Wanted: the upper shell of a hand-held toy remote, 150,000 a year. Datum: the front end at x = 0, the seam with the lower shell at z = 0, z up.

The lower shell is 150 mm long and rounded at both ends. Its half width is 24.5 mm at x = 24, 25.5 at 38, 24 at 64, 21.5 at 85, 18.5 at 106 and 12.8 at 134. One tapping screw, 2.3 x 8, comes up through it at (128, 0), from a recess 4.2 mm across and 1 mm deep.

A black key plate, 1.6 mm thick, lies in the top with its underside at z = 6.4. Its smooth edge passes (7.2, 0), (11.2, ±11.5), (21, ±18.6), (38, ±22), (60, ±20.5), (80, ±15.5), (96, ±9.5) and (103, 0). The plate is screwed to the lower shell by posts of its own. Keys and circuit board lie below it and need the space open.

A 3 mm infrared diode looks out at the front, centred on the seam. Children will drop the remote.

The key plate is screwed down through this shell, so it can do the holding. I give the top a recess for the plate, 0.1 mm larger all round, with a ledge 1.4 mm wide under nearly all of its edge. The plate then clamps the front of the shell, and only one screw is needed, at the rear. Inside the ledge the shell is open for keys and board.

The rear boss is 4.6 mm across, with a cored 1.8 mm hole in which the screw cuts its thread. Its spigot, 4 mm across and 0.9 mm long, enters the lower shell's recess and keeps the seam in line.

ABS with a 1.6 mm wall takes knocks well. The recess has a sharp corner, though, where a drop can crack a thin step between roof and ledge. So the hollow under the roof stops 1.7 mm outside the plate's edge, and the step is at least 1.6 mm thick too; with 1.06 mm it would thin to 0.96 mm round the rear of the recess. Recess, opening and boss all face up or down, which suits a plain two-part mould. The diode's hole is 3.1 mm across and lies on the seam. This shell has only its upper half, an open notch that needs no side core.

The part in build123d (millimetres):

```python
"""Remote top."""

import functools
import math
from itertools import accumulate
from build123d import *

THIN = 1.6
DRAFT = 1.5
BORE_DRAFT = 0.55
PILOT_D = 1.8
PILOT_DEPTH = 7.5
BOSS_D = 4.6
SPIGOT_D = 4.0
WELL_D = 7.6
LEAD_IN = 0.3
REMOTE = [(24, 24.5), (38, 25.5), (64, 24), (85, 21.5), (106, 18.5), (127, 14.5), (134, 12.8)]
REMOTE_TOP, REMOTE_BOTTOM, FASCIA_Z = 8.3, 14, (6.4, 8)
FASCIA = [(7.2, 0), (11.2, 11.5), (21, 18.6), (38, 22), (60, 20.5), (80, 15.5), (96, 9.5), (103, 0)]
REMOTE_SCREWS = [(128, 0)]
CELL_BAY = (34, 84)
CELL_GAP = 11
CELL_DOOR_SCREWS = [(28, 0), (90, 0)]
DIODE_D = 3


def arch(ax, ay, bx, by, depth, na, nb, crest, base, lean, tip):
    """A section that stands on the line a to b at height base and rises by depth, highest at the fraction crest.
    na, nb: 2 is an ellipse, 6 nearly square. lean is the draft of its flanks, tip that of its plane."""
    a, b = Vector(ax, ay), Vector(bx, by)
    top, up, quarters = a + (b - a) * crest, Vector(0, 0, 1) + (b - a).normalized().cross(Vector(0, 0, tip)), []
    for foot, power in ((a, na), (b, nb)):
        q = power / (power - 1)
        reach = (math.cos(math.pi / 6) ** q + 0.5 ** q) ** (1 / q)
        flank, corner, draft = 2 * reach - math.sqrt(3), reach / (math.cos(math.pi / 6) + 0.5), min(lean * depth / (foot - top).length, 0.4)
        quarters.append([top + (foot - top) * (run * (1 - draft * rise)) + up * (base + depth * rise) for run, rise in ((1, 0), (1, flank), (corner, corner), (flank, 1))])
    poles = quarters[0] + quarters[1][::-1]
    return Wire([Edge.make_bspline(poles, [0, 0, 0, 1, 2, 3, 4, 5, 6, 6, 6], 2), Edge.make_line(poles[-1], poles[0])])


def even(rows, count):
    """Rows at even steps, on curves that pass through the given ones without overshooting them."""
    steps = [math.hypot((math.dist(a[:2], b[:2]) + math.dist(a[2:4], b[2:4])) / 2, b[4] - a[4], b[8] - a[8]) for a, b in zip(rows, rows[1:])]
    rates = [[(v - u) / h for u, v in zip(a, b)] for a, b, h in zip(rows, rows[1:], steps)]
    slopes = [rates[0], *([2 * p * q / (p + q) if p * q > 0 else 0 for p, q in zip(a, b)] for a, b in zip(rates, rates[1:])), rates[-1]]
    out = []
    for i in range(count):
        s, k = i * sum(steps) / (count - 1), 0
        while k < len(steps) - 1 and s > steps[k]:
            s, k = s - steps[k], k + 1
        t, h = s / steps[k], steps[k]
        out.append([(1 + 2 * t) * (1 - t) ** 2 * a + t * (1 - t) ** 2 * h * p + t * t * (3 - 2 * t) * b + t * t * (t - 1) * h * q for a, b, p, q in zip(rows[k], rows[k + 1], slopes[k], slopes[k + 1])])
    return out


def filled(rows):
    """Rows (ax, ay, bx, by, depth, na, nb, crest, base) with what is left off: ellipses, highest in the middle, on z = 0."""
    return [[*r, *(2, 2, 0.5, 0)[len(r) - 5:]] for r in rows]


def slants(rows):
    """For each row: how much longer a way through the wall is at a, at b and at the crest than the wall is thick."""
    out = []
    for k, r in enumerate(rows):
        p, q = rows[max(k - 1, 0)], rows[min(k + 1, len(rows) - 1)]
        across = Vector(r[2] - r[0], r[3] - r[1]).normalized()
        rails = [Vector(q[i] - p[i], q[i + 1] - p[i + 1]) for i in (0, 2)]
        ahead = [max(abs(across.cross(v).Z), 1e-6) for v in rails]
        out.append([*(min(v.length / h, 4) for v, h in zip(rails, ahead)), min(math.hypot(1, (q[4] + q[8] - p[4] - p[8]) / (sum(ahead) / 2)), 4)])
    return out


def hull(rows, inset=0.0, start=None, end=None, count=14, ruled=False):
    """Half a smooth body, on z = 0, through rows. start, end: None leaves that end open, 0 closes it flat, a length closes it with a dome.
    With inset: the room inside, which runs past the parting face and, behind a full wall, past an open end."""
    rows, sink = filled(rows) if ruled else even(filled(rows), count), max(inset, 0) / 2
    moved = []
    for r, (sa, sb, sc) in zip(rows, slants(rows)):
        u, span = Vector(r[2] - r[0], r[3] - r[1]).normalized() * inset, math.dist(r[:2], r[2:4])
        moved.append([r[0] + u.X * sa, r[1] + u.Y * sa, r[2] - u.X * sb, r[3] - u.Y * sb, r[4] - inset * sc + sink, r[5], r[6], (r[7] * span - inset * sa) / (span - inset * (sa + sb)), r[8] - sink])
    rows = moved
    for way, dome in ((1, start), (-1, end)):
        rows = rows[::way]
        r, s = rows[:2]
        out = Vector(r[3] - r[1], r[0] - r[2]).normalized()
        ahead = out.dot(Vector(r[0] + r[2] - s[0] - s[2], r[1] + r[3] - s[1] - s[3])) / 2
        if dome:
            top = Vector(r[0], r[1]) + Vector(r[2] - r[0], r[3] - r[1]) * r[7]
            closing = min(max((math.dist(s[:2], s[2:4]) / math.dist(r[:2], r[2:4]) - 1) * (dome - inset) / abs(ahead), 0), 0.4)
            begun = closing / (1 - closing)  # the dome carries on the body's slope
            for f in (0.96, 0.87, 0.74, 0.56, 0.36, 0.14):
                rise = (dome - inset) * (math.sqrt(1 - f * f * (1 - begun ** 2)) - begun) / (1 - begun)
                a, b = (top + (Vector(*p) - top) * f + out * math.copysign(rise, ahead) for p in (r[:2], r[2:4]))
                rows = [[a.X, a.Y, b.X, b.Y, (r[4] - sink) * f + sink, *r[5:]], *rows]
        else:
            rows[0] = [u + (u - v) * (max(inset - 1, 0) if dome is None else -inset) / abs(ahead) for u, v in zip(r, s)]
        rows = rows[::way]
    if start or end:
        rows = even(rows, count + 6 * bool(start) + 6 * bool(end))
    slope = math.tan(math.radians(DRAFT))
    tips = [math.copysign(slope, ahead) * (1 - 2 * k / (len(rows) - 1)) for k in range(len(rows))]
    return Solid.make_loft([arch(*r, slope * max(s[:2]), tip) for r, s, tip in zip(rows, slants(rows), tips)], ruled)


def contour(points, z=0.0, grow=0.0):
    """A closed outline at height z, grown outward. points: a list of runs, each a spline from one corner to the next; or one smooth run all round."""
    runs = points if isinstance(points[0], list) else [points]
    ring = [Vector(*p) for run in runs for p in run]
    turn = math.copysign(1, sum(p.cross(q).Z for p, q in zip(ring, ring[1:] + ring[:1])))
    moved = []
    for p, q, r in zip(ring[-1:] + ring, ring, ring[1:] + ring[:1]):
        m, n = (v.normalized().cross(Vector(0, 0, turn)) for v in (q - p, r - q))
        moved.append(q + (m + n) * (grow / max(1 + m.dot(n), 0.25)) + Vector(0, 0, z))
    if runs is not points:
        return Wire([Edge.make_spline(moved, periodic=True, parameters=[0, *accumulate((q - p).length for p, q in zip(ring, ring[1:] + ring[:1]))])])
    firsts, moved = [0, *accumulate(map(len, runs))], moved + moved[:1]
    return Wire([Edge.make_line(moved[i], moved[j]) if j == i + 1 else Edge.make_spline(moved[i:j + 1]) for i, j in zip(firsts, firsts[1:])])


def corners(*points):
    return [[p] for p in points]


def prism(points, z0, z1, grow=0.0, draft=0.0):
    """The outline drawn from z0 to z1; it narrows by draft on the way."""
    if not draft:
        return Solid.extrude(Face(contour(points, z0, grow)), (0, 0, z1 - z0))
    return Solid.make_loft([contour(points, z0, grow), contour(points, z1, grow - abs(z1 - z0) * math.tan(math.radians(draft)))], True)


def post(x, y, d, z0, z1, draft=0.7):
    """A round post that is d across at z1, and widens by draft toward z0."""
    plane, high = Plane((x, y, z0), z_dir=(0, 0, z1 - z0)), abs(z1 - z0)
    return Solid.make_cone(d / 2 + high * math.tan(math.radians(draft)), d / 2, high, plane) if draft else Solid.make_cylinder(d / 2, high, plane)


def rib(x0, y0, x1, y1, z0, z1, draft=0.7):
    """A block that has these sizes at z1, and widens by draft toward z0."""
    return prism(corners((x0, y0), (x1, y0), (x1, y1), (x0, y1)), z1, z0, draft=-draft)


def turned(profile, axis=Axis.Z):
    """A body of revolution from corners (radius, height) about Z, or (length, radius) about X."""
    return Solid.revolve(Face(Wire.make_polygon([(a, 0, b) if axis == Axis.Z else (a, -b, 0) for a, b in profile])), 360, axis)


def peg(x, y, d, z0, z1, draft=BORE_DRAFT, lead=LEAD_IN):
    """A post with a lead-in at its end, z1."""
    high, r = abs(z1 - z0), d / 2
    return Plane((x, y, z0), z_dir=(0, 0, z1 - z0)).location * turned([(0, 0), (r + high * math.tan(math.radians(draft)), 0), (r, high - lead), (r - lead, high), (0, high)])


def bosses(points, d=BOSS_D):
    return [post(x, y, d, 70, -2) for x, y in points]


def hollow(room, *kept):
    """Takes the room out of the part that is being built, and leaves the bosses and ribs standing in it."""
    add(room.cut(*kept) if kept else room, mode=Mode.SUBTRACT)


def pilot(x, y, mouth, way=1, depth=PILOT_DEPTH):
    """The cored hole that a tapping screw cuts its thread in."""
    return post(x, y, PILOT_D - 0.02 * depth, mouth - 0.1 * way, mouth + way * depth, BORE_DRAFT)


def screw_pilots(points):
    add([peg(x, y, SPIGOT_D, 0, -0.9, 0) for x, y in points])
    add([pilot(x, y, -0.9) for x, y in points], mode=Mode.SUBTRACT)


def rod(a, b, d0, d1=None):
    """A cylinder or cone from the point a to the point b."""
    a, b = Vector(a), Vector(b)
    return Solid.make_cone(d0 / 2, d1 / 2, (b - a).length, Plane(a, z_dir=b - a)) if d1 else Solid.make_cylinder(d0 / 2, (b - a).length, Plane(a, z_dir=b - a))


FASCIA_LINE = FASCIA + [(x, -y) for x, y in FASCIA[-2:0:-1]]
BAY_WIDTH = 2 * CELL_GAP + 0.6
DOOR_CUP = REMOTE_BOTTOM - THIN - 2.2


@functools.cache
def remote_form(inset, top):
    form = hull([(x, -half, x, half, REMOTE_TOP if top else REMOTE_BOTTOM, 4.5, 4.5) for x, half in REMOTE], inset, start=REMOTE[0][0], end=16, count=20)
    if top:
        return form - prism(FASCIA_LINE, FASCIA_Z[0] - inset, 12, inset + 0.1)  # keeps a full wall round the plate's recess
    (x0, _), (x1, _), half = *CELL_DOOR_SCREWS, BAY_WIDTH / 2
    recess = rib(x0 - 4.5 - inset, -half - 1.2 - inset, x1 + 4.5 + inset, half + 1.2 + inset, 20, REMOTE_BOTTOM - THIN - inset)
    cups = [post(x, y, WELL_D + 0.4 + 2 * inset, 20, DOOR_CUP - inset) for x, y in CELL_DOOR_SCREWS]
    return form.cut(recess, *cups, rib(CELL_BAY[0] - inset, -half - inset, CELL_BAY[1] + inset, half + inset, 20, THIN + 0.1 - inset))


def beam_hole(grow=0.0):
    return rod((-1, 0, 0), (3, 0, 0), DIODE_D + 0.1 + 2 * grow)


with BuildPart() as part:
    add(remote_form(0, True))
    hollow(remote_form(THIN, True), *bosses(REMOTE_SCREWS))
    add([prism(FASCIA_LINE, 2, 12, -1.3), beam_hole()], mode=Mode.SUBTRACT)
    screw_pilots(REMOTE_SCREWS)

result = part.part
```
